At the back of a servo motor, one piece carries the rear bearing on one side and the angle encoder on the other. From its front face, y up: the housing tube enters with a 75 mm lip, 4 mm long and with an O-ring round it, and a 3 mm dowel at (20.3, 36.3) standing out 3 mm. Four M4 screws at (−22, 36) and its quarter turns have their 7 mm heads seated at 8 mm. A 35 × 11 mm bearing lies from 9.7 to 20.7 mm and must slide; springs behind it need 2.3 mm and push with 195 N, and the radial load is 80 N. The encoder stands at 26 mm, on a 23.8 mm pilot, with M3 screws at radius 22.5 mm, at 30°, 150° and 280° from x. A cover with a 67 mm bore closes on at 36 mm, with M3 screws at (−13.8, 35.2) and opposite. The tube is an 80 mm square extrusion, its corners cut back to clear the motor's M6 mounting screws on a 90 mm circle; the piece keeps to that outline. It gets hosed; make 20,000 yearly.

Bearing and encoder need one axis and a close distance between them, so I machine both seats in one A380 die casting. A 3 mm web parts them: its front takes the springs, and its rear is the encoder's floor. Both faces are held to 0.05 mm.

The bearing seat is 35.02 mm, an H7 that lets the ring slide. A loose ring can creep round in aluminium, so a groove in the seat holds an O-ring against it. The M4 heads sit in open channels along the corners. The encoder can then be opened without loosening the motor, and the screws clamp only the front 8 mm.

Bosses on the web's motor side give the encoder's M3 threads their depth and keep them blind. The rear spigot carries the cover's O-ring. The outside leans by 1° so that the casting leaves its die.

CAD program (CadQuery, mm):

```python
"""Rear bracket. z = 0 is its front face, and z runs to the rear.

The lengthwise places below, from 114 to 150, count from the motor's mounting face, which lies 114 in front of that face.
"""

import math
import cadquery as cq

SIDE = 80
HALF = SIDE / 2
FRAME_END = 114  # seam between frame and rear bracket
TIE_SEAT = 122
BRACKET_END = 150
FLAT_PLAIN, FLAT_LOBE, FLAT_CHANNEL = 24, 25.8, 18  # how far a side runs from its middle
RELIEF_R, EDGE_R = 9, 1.8  # the corner reliefs stand 5.8 from the M6 mounting screws: room for the head, its float and the extrusion's scatter
CHANNEL_FLOOR, CHANNEL_R = 30.5, 5
TIE_AT, COVER_SCREW_AT = (-22, 36), (-13.8, 35.2)  # four tie screws; two cover screws, across a diagonal
TIE_HOLE = 4.5
COVER_THREAD_L = 7.5
DOWEL_AT = (20.3, 36.3)
DOWEL_OUT = 3
DOWEL_HOLE = 3.2
LEAD_IN, SPIGOT_PLAY = 0.5, 0.03
STOCK = 0.5  # on the machined faces of castings
DRAFT = 1
GLAND_W = 1.5
GLAND_DEPTH = 0.78
GLAND_LAND = 1
REAR_BEARING, REAR_BEARING_AT = (15, 35, 11, 21.4), 123.7
REAR_BEARING_END = REAR_BEARING_AT + REAR_BEARING[2]
WAVE_ROOM = 2.3
FRAME_BORE = 71
FRAME_LIP_D, FRAME_LIP_L = 75, 4
BRACKET_L = BRACKET_END - FRAME_END
WEB_T, WELL_R, WELL_FLAT_R, REAR_HUB_R, WELL_HOLE = 3, 27, 26.2, 21, 24
BOSS_D, BOSS_H, POST_THREAD_L = 7.2, 7.5, 6
WELL_AT = REAR_BEARING_END + WAVE_ROOM + WEB_T
REAR_SEAT_D = REAR_BEARING[1] + 0.02  # H7: the outer ring slides
CREEP_RING_AT = REAR_BEARING_AT + REAR_BEARING[2] / 2  # an O-ring there keeps that ring from creeping round in the aluminium
COVER_BORE = 67
REAR_SPIGOT_L = 3.5
POST_R = 22.5
POST_ANGLES = (30, 150, 280)


def turned(point, degrees):
    """The point, turned about the axis; a third figure (a corner's radius) is kept."""
    c, s = math.cos(math.radians(degrees)), math.sin(math.radians(degrees))
    return (point[0] * c - point[1] * s, point[0] * s + point[1] * c, *point[2:])


def fourfold(*points):
    return [turned(p, 90 * k) for k in range(4) for p in points]


def lean(height, degrees):
    return height * math.tan(math.radians(degrees))


def directions(corners):
    """Each corner with the directions of the sides that run into it and out of it."""
    for a, b, c in zip([corners[-1], *corners], corners, [*corners[1:], corners[0]]):
        before, here, after = (cq.Vector(p[0], p[1], 0) for p in (a, b, c))
        yield b, (here - before).normalized(), (after - here).normalized()


def outline(corners, plane="XY", z=0):
    """A closed wire through corners (x, y) or (x, y, radius)."""
    path = cq.Workplane(plane, origin=(0, 0, z))
    for k, (corner, into, out) in enumerate(directions(corners)):
        point = cq.Vector(corner[0], corner[1], 0)
        radius = corner[2] if len(corner) > 2 else 0
        half_turn = into.getAngle(out) / 2
        setback = radius * math.tan(half_turn)
        start, end = point - into * setback, point + out * setback
        path = path.lineTo(start.x, start.y) if k else path.moveTo(start.x, start.y)
        if radius:
            middle = point + (out - into).normalized() * (radius / math.cos(half_turn) - radius)
            path = path.threePointArc((middle.x, middle.y), (end.x, end.y))
    return path.close()


def inset(corners, gap):
    """The corners of an outline that runs anticlockwise, moved inward by gap."""
    moved = []
    for b, into, out in directions(corners):
        shift = cq.Vector(0, 0, 1).cross(into + out) * (gap / (1 + into.dot(out)))
        moved.append((b[0] + shift.x, b[1] + shift.y, *[r - gap if into.cross(out).z > 0 else r + gap for r in b[2:]]))
    return moved


def drafted(corners, z, height, degrees):
    """A solid that rises from z and leans in by its draft."""
    sections = [outline(corners, z=z).val(), outline(inset(corners, lean(height, degrees)), z=z + height).val()]
    return cq.Workplane(obj=cq.Solid.makeLoft(sections, True))


def revolved(corners):
    """Half a section (radius, z), revolved about z."""
    return outline(corners, "XZ").revolve(360, (0, 0, 0), (0, 1, 0))


def spigot(d, root, length):
    """Half section of a spigot from its root to its end, with the O-ring's groove and a lead-in."""
    r, groove, end = (d - SPIGOT_PLAY) / 2, root + GLAND_LAND, root + length
    floor = d / 2 - GLAND_DEPTH
    return [(r, root), (r, groove), (floor, groove), (floor, groove + GLAND_W), (r, groove + GLAND_W), (r, end - LEAD_IN), (r - LEAD_IN, end)]


FRAME_OUTLINE = fourfold((FLAT_PLAIN, HALF, EDGE_R), (-FLAT_LOBE, HALF, EDGE_R), (-FLAT_LOBE, FLAT_PLAIN, RELIEF_R))
COVER_SCREWS = fourfold(COVER_SCREW_AT)[::2]
POSTS = [turned((POST_R, 0), a) for a in POST_ANGLES]
CHANNEL = [(-FLAT_CHANNEL, CHANNEL_FLOOR, CHANNEL_R), (-FLAT_CHANNEL, HALF + 5), (-FLAT_LOBE - 5, HALF + 5), (-FLAT_LOBE - 5, CHANNEL_FLOOR)]


def channel_edges(body, z):
    """The long edges, ending at z, where the channels leave the sides and the reliefs."""
    marks = [cq.Vertex.makeVertex(*p) for p in fourfold((-FLAT_CHANNEL, HALF, z), (-FLAT_LOBE, CHANNEL_FLOOR, z))]
    long = body.edges().filter(lambda e: e.BoundingBox().zlen > 10 and e.BoundingBox().zmax > z - 0.01).vals()
    return [min(long, key=lambda e: e.distance(mark)) for mark in marks]


def bracket_casting():
    well, hub_front = WELL_AT - FRAME_END, REAR_BEARING_AT - FRAME_END - 1
    floor, back, top = well - WEB_T, BRACKET_L - WEB_T, BRACKET_L + REAR_SPIGOT_L + STOCK
    room, seat, ring = FRAME_BORE / 2, REAR_SEAT_D / 2 - STOCK, COVER_BORE / 2 + STOCK
    casting = drafted(FRAME_OUTLINE, -STOCK, BRACKET_L + 2 * STOCK, DRAFT)
    # Channels for the tie screws' heads
    for k in range(4):
        casting = casting.cut(drafted([turned(p, 90 * k) for p in CHANNEL], TIE_SEAT - FRAME_END, BRACKET_L, -DRAFT))
    casting = casting.newObject(channel_edges(casting, BRACKET_L + STOCK)).fillet(1.2)
    casting = casting.union(revolved([
        (0, BRACKET_L), (ring + 1.2, BRACKET_L), (ring + 1.2, BRACKET_L + STOCK), (ring, BRACKET_L + STOCK, 0.8), (ring - 0.2, top), (0, top)]))
    # Motor side: the room round the bearing hub and the encoder's well
    casting = casting.cut(revolved([
        (0, -STOCK), (room, -STOCK), (room - 1.1, back, 1.2), (WELL_R + WEB_T + 0.8, back, 1.2), (WELL_R + WEB_T, floor, 2), (REAR_HUB_R + 0.7, floor, 1.2),
        (REAR_HUB_R, hub_front - STOCK), (seat + 0.15, hub_front - STOCK), (seat - 0.55, floor - STOCK, 0.8), (0, floor - STOCK)]))
    # Encoder side: the well and the shaft's hole
    casting = casting.cut(revolved([
        (0, floor - STOCK), (WELL_HOLE / 2 - STOCK - 0.2, floor - STOCK), (WELL_HOLE / 2 - STOCK, well + STOCK), (WELL_R, well + STOCK, 0.8),
        (WELL_R + 0.6, BRACKET_L + STOCK), (ring - 4, BRACKET_L + STOCK, 0.8), (ring - 3.6, top), (0, top)]))
    # Bosses for the encoder's screws
    bosses = cq.Workplane("XY", origin=(0, 0, floor + 1)).pushPoints(POSTS).circle(BOSS_D / 2).extrude(-BOSS_H - 1, taper=3)
    return casting.union(bosses)


def drilled_depth(pitch, length):
    return length + 3 * pitch


def blind_hole(d, depth):
    """Below z = 0, with the drill's point."""
    return revolved([(0, 0), (d / 2, 0), (d / 2, -depth), (0, -depth - lean(d / 2, 31))])


def tapped_hole(d, pitch, length):
    """A blind thread below z = 0, with its core hole and the drill's point."""
    core, depth = (d - pitch) / 2, drilled_depth(pitch, length)
    return revolved([(0, 0), (d / 2, 0), (d / 2, -length), (core, -length), (core, -depth), (0, -depth - lean(core, 31))])


well, hub_front, top = WELL_AT - FRAME_END, REAR_BEARING_AT - FRAME_END - 1, BRACKET_L + REAR_SPIGOT_L
recess, seat, lip, gland = FRAME_LIP_L + 0.5, REAR_SEAT_D / 2, FRAME_LIP_D / 2, CREEP_RING_AT - FRAME_END - GLAND_W / 2

# Turned: both faces, the recess for the frame's lip, the bearing seat, the well's floor and the cover's spigot
bracket = bracket_casting().intersect(revolved([
    (lip + LEAD_IN, 0), (SIDE, 0), (SIDE, BRACKET_L), *spigot(COVER_BORE, BRACKET_L, REAR_SPIGOT_L), (WELL_FLAT_R, top), (WELL_FLAT_R, well),
    (WELL_HOLE / 2 + 0.3, well), (WELL_HOLE / 2, well - 0.3), (WELL_HOLE / 2, well - WEB_T), (seat, well - WEB_T),
    (seat, gland + GLAND_W), (seat + GLAND_DEPTH, gland + GLAND_W), (seat + GLAND_DEPTH, gland), (seat, gland), (seat, hub_front + LEAD_IN),
    (seat + LEAD_IN, hub_front), (WELL_R, hub_front), (WELL_R, recess), (lip, recess), (lip, LEAD_IN)]))
bracket = bracket.cut(cq.Workplane("XY").pushPoints(fourfold(TIE_AT)).circle(TIE_HOLE / 2).extrude(TIE_SEAT - FRAME_END))
bracket = bracket.cut(blind_hole(DOWEL_HOLE, DOWEL_OUT + 1).rotate((0, 0, 0), (1, 0, 0), 180).translate((*DOWEL_AT, 0)))
for x, y in COVER_SCREWS:
    bracket = bracket.cut(tapped_hole(3, 0.5, COVER_THREAD_L).translate((x, y, BRACKET_L)))
for x, y in POSTS:
    bracket = bracket.cut(tapped_hole(3, 0.5, POST_THREAD_L).translate((x, y, well)))

result = bracket
```
